Inside the hinge edge of a thin-skinned door leaf, something stiff must tie four hinge plates together, so that a door pulled hard at the end of its swing does not tear its edge. Heights are from the floor and depths from the leaf's outer face: the plates centre on 157, 912, 1667 and 1840 mm, and M5 screws come through them by 2 mm, 13 mm above and below each centre at 12.5 deep and 39 mm above and below at 22.5 deep; the room behind the plates is 0.8 to 44.2 mm deep and 14.4 to 1983.6 mm high. With the door fully open, 200 N at the pull, 0.73 m from the hinge line, works against a closer arm 0.14 m from that line, 2000 mm up, which makes 1040 N there; the leaf is sealed and dry, and 240 are needed a year.

The closer arm acts 160 mm above the top hinge, so its 1040 N bends the leaf's edge there in both directions. A flat bar would be stiff in only one. I take a closed tube, 20 x 40 x 1.5 mm in S235, and let it run past all four plates, so that the load spreads over several hinges. With the door fully open, 830 N of the 1040 act across the leaf and 625 N along it, which makes 133 and 100 N m at the top hinge. If the tube takes all of that alone, I estimate 80 + 90 = 170 MPa in it, 72% of the steel's yield of 235, still to be tested.

The 40 mm side lies across the leaf's thickness, where 43.4 mm is free. The length is 1960 mm, which leaves over 4 mm free at each end.

The screws stand 2 mm out of the plates, and the tube lies flat against these. Sixteen holes of 6.6 mm, in that wall only, let the M5 ends in; the opposite wall stays whole.

It is stock tube, sawn and drilled in a jig. The plates are welded to it, and it is coated with the skin.

The part in CadQuery (millimetres):

```python
"""Hinge stile. Carries all four hinge plates, so that a leaf thrown against the end of its swing does not load the mortised flange

The origin is the tube's middle, 999 mm above the floor and 20.8 mm behind the leaf's outer face.
z points up, y deeper into the leaf, and the plates lie on the wall toward -x.
"""

import cadquery as cq

DEPTH = 1000
END_Y = DEPTH / 2
CLEAR = {3: 3.4, 4: 4.5, 5: 5.5, 6: 6.6, 8: 9}
DOOR_BOTTOM = 12
DOOR_TOP = 1986
DOOR_H = DOOR_TOP - DOOR_BOTTOM
DOOR_Z = DOOR_BOTTOM + DOOR_H / 2
DOOR_SKIN = 0.8
HINGES = [157, 912, 1667, 1840]
HINGE_SCREWS = [(30, -39), (20, -13), (20, 13), (30, 39)]
STILE_W, STILE_D, STILE_WALL, STILE_L = 20, 40, 1.5, 1960  # tube in the leaf's hinge edge
HINGE_Y = -END_Y - 7.5


def box_section(width, height, wall, length):
    outer = cq.Workplane("XY").box(width, height, length).edges("|Z").fillet(1.5 * wall)
    inner = cq.Workplane("XY").box(width - 2 * wall, height - 2 * wall, length).edges("|Z").fillet(0.5 * wall)
    return outer.cut(inner)


STILE_IN = DOOR_SKIN + STILE_D / 2
STILE_HOLES = [(y + HINGE_Y + END_Y - STILE_IN, height + z - DOOR_Z) for height in HINGES for y, z in HINGE_SCREWS]

# hinge leaves lie square to x, and their screws run along it
screw_holes = (
    cq.Workplane("YZ", origin=(-STILE_W / 2, 0, 0))
    .pushPoints(STILE_HOLES)
    .circle(CLEAR[6] / 2)
    .extrude(2 * STILE_WALL, both=True)
)

stile = box_section(STILE_W, STILE_D, STILE_WALL, STILE_L).cut(screw_holes)

result = stile
```
